Four bushes carry the two jaw pins of a pneumatic gripper, one in each aluminium cheek above and below each jaw, which makes 3,200 a year. From the jaw's middle, the cheek's inner face lies at 8.5 mm, a shoulder at 18.7, and the face on which, at the upper bush, the pin's 8.5 mm collar must stand at 19.7. The seat is a 7.6 mm H7 bore, and the recess beyond the shoulder is 9.2 mm wide. A hardened 5.97 mm pin, of full diameter out to 18.5 mm, swings through 93° with up to 1,300 N on each bush. Grease is put in at assembly only, and the plant is dusty.

A slow swing under load with little grease calls for phosphor bronze against the hard pin. Inside its chamfer the bore bears on 9.5 mm of the pin, so the pressure is 1,300 / (6 × 9.5) = 23 MPa.

The bush is 11 mm long, so it stops just short of the cheek's inner face and the jaw cannot rub on it. A flange 8.8 across and 1 thick stops it on the shoulder. This sets its depth without a gauge and gives the pin's collar a bronze face to turn on.

The outside is 7.63 mm for a light press, with a slim lead-in at the nose to start it straight. Pressing closes the bore, so it is made at 6.02 to end near 6.00 and leave the pin about 0.03 of play. Seat and bore are turned in one chucking from bar, to keep them concentric.

CAD program (build123d, mm):

```python
"""Pivot bush."""

from build123d import *

MOUTH = 0.3  # chamfer at the mouth of a hole
PIVOT_D = 6
BUSH_BORE = PIVOT_D + 0.02  # E7 before pressing, as in ISO 4379: the press closes it
BUSH_D, BUSH_L, BUSH_PRESS, BUSH_LEAD = 7.6, 11, 0.03, (0.2, 0.6)  # lead-in: deep, long
FLANGE_D = 8.8
FLANGE_T = 1


def half_section(points):
    """The (radius, z) outline of a turned piece."""
    with BuildSketch(Plane.XZ, mode=Mode.PRIVATE) as section:
        with BuildLine():
            Polyline(*points, close=True)
        make_face()
    return section.sketch


def bush_outside():
    """(radius, z) from the nose to the flange; z = 0 is the flange's outer face."""
    r, flange = (BUSH_D + BUSH_PRESS) / 2, FLANGE_D / 2
    return [(r - BUSH_LEAD[0], BUSH_L), (r, BUSH_L - BUSH_LEAD[1]), (r, FLANGE_T), (flange, FLANGE_T), (flange, 0)]


r = BUSH_BORE / 2
with BuildPart() as bush:
    revolve(half_section([*bush_outside(), (r + MOUTH, 0), (r, MOUTH), (r, BUSH_L - MOUTH), (r + MOUTH, BUSH_L)]), Axis.Z)

result = bush.part
```
